This gear takes the second reduction in a servo, 44:12, and must turn round a fixed hood that stands where its hub would normally be. Datum: its underside, on its axis; mm.

- Hood: 7.2 across, top at z 3.9.
- Driving pinion: 12 teeth, module 0.3, 20°, shift +0.3, at x 8.4, full teeth from z -0.35 to 1.4.
- Another pinion on that same axis, radius 3.12, begins at z 1.65 and must not be touched.
- Output side: press onto a hardened pinion with 11 teeth, module 0.4, shift +0.35, tips turned to 4.8 across, from z 4.0 to a shoulder at z 5.35.
- Another wheel passes overhead at z 5.7.

It carries 0.13 N m at stall and turns at about 3,200 rpm under load, greased. Yearly need: 5,000.

The teeth must sit low and the pinion high, with the hood between, so the wheel becomes a hat: a toothed brim, a thin tube and a crown.

The brim has 44 teeth with a shift of -0.3 and is 1.3 mm thick, which keeps it 0.35 mm below the upper pinion. Above it the tube is 9.6 mm across and passes that pinion by 0.48 mm. Its 8 mm hollow leaves 0.4 mm round the hood. The crown is 1.2 mm thick, 0.25 mm over the hood's top.

It is turned from 16MnCr5 bar, hollowed, broached through the crown and hobbed. Only the brim is case-hardened, because its teeth meet a hard pinion. The crown stays soft, so its toothed hole can grip the pinion all round, 0.02 mm tight, without cracking.

CAD program (CadQuery, mm):

```python
"""Hat wheel."""

import math
import cadquery as cq

LEAD_IN = 0.3
STAGE_2 = (0.3, 12, 44, 0.3, 0.015)
STAGE_3 = (0.4, 11, 31, 0.35, 0.01)
PRESSURE_ANGLE = 20
HAT_H = 5.35
HAT_STUB_D = 4.8
HAT_BRIM_T, HAT_CROWN_T, HAT_D, HAT_BORE = 1.3, 1.2, 9.6, 8
STUB_GRIP = 0.02  # a wheel's press on its pinion's teeth, which carry the torque


def pinion_of(stage):
    module, teeth, _, shift, backlash = stage
    return module, teeth, shift, backlash


def wheel_of(stage):
    module, _, teeth, shift, backlash = stage
    return module, teeth, -shift, backlash


def tip_radius(gear):
    module, teeth, shift, _ = gear
    return module * (teeth / 2 + 1 + shift)


def root_radius(gear):
    return tip_radius(gear) - 2.25 * gear[0]


def polar(radius, angle):
    return radius * math.cos(angle), radius * math.sin(angle)


def half_tooth(gear, radius):
    """Half the angle that an involute tooth spans at a radius."""
    module, teeth, shift, backlash = gear
    pressure, pitch_r = math.radians(PRESSURE_ANGLE), module * teeth / 2
    rolled = math.acos(min(1, pitch_r * math.cos(pressure) / radius))
    thickness = module * (math.pi / 2 + 2 * shift * math.tan(pressure)) - backlash
    return thickness / (2 * pitch_r) + math.tan(pressure) - pressure - math.tan(rolled) + rolled


def gear_outline(gear):
    """Involute teeth with rounded roots, the first on +x."""
    module, teeth, _, _ = gear
    tip, root = tip_radius(gear), root_radius(gear)
    foot = max(root + 0.4 * module, module * teeth / 2 * math.cos(math.radians(PRESSURE_ANGLE)))
    middle = 0.6 * foot + 0.4 * tip
    step = 2 * math.pi / teeth
    wide, mid, narrow = [half_tooth(gear, r) for r in (foot, middle, tip)]
    outline = cq.Workplane("XY").moveTo(*polar(foot, -wide))
    for k in range(teeth):
        turn = k * step
        outline = (
            outline
            .threePointArc(polar(middle, turn - mid), polar(tip, turn - narrow))
            .threePointArc(polar(tip, turn), polar(tip, turn + narrow))
            .threePointArc(polar(middle, turn + mid), polar(foot, turn + wide))
            .threePointArc(polar(root, turn + step / 2), polar(foot, turn + step - wide))
        )
    return outline.close()


def spline_hole(gear, stub_d, depth):
    """The broached hole that grips a pinion's stub teeth."""
    stub = gear_outline(gear).extrude(depth).intersect(cq.Workplane("XY").circle(stub_d / 2).extrude(depth))
    return (
        stub.faces("<Z").wires().toPending()
        .offset2D(-STUB_GRIP / 2, "intersection")
        .extrude(depth, combine=False)
    )


crown = cq.Workplane("XY").circle(HAT_D / 2).extrude(HAT_H).faces(">Z").edges().chamfer(LEAD_IN)
bore = cq.Workplane("XY").circle(HAT_BORE / 2).extrude(HAT_H - HAT_CROWN_T)

hat = (
    gear_outline(wheel_of(STAGE_2)).extrude(HAT_BRIM_T)
    .union(crown)
    .cut(bore)
    .cut(spline_hole(pinion_of(STAGE_3), HAT_STUB_D, HAT_H))
)

result = hat
```
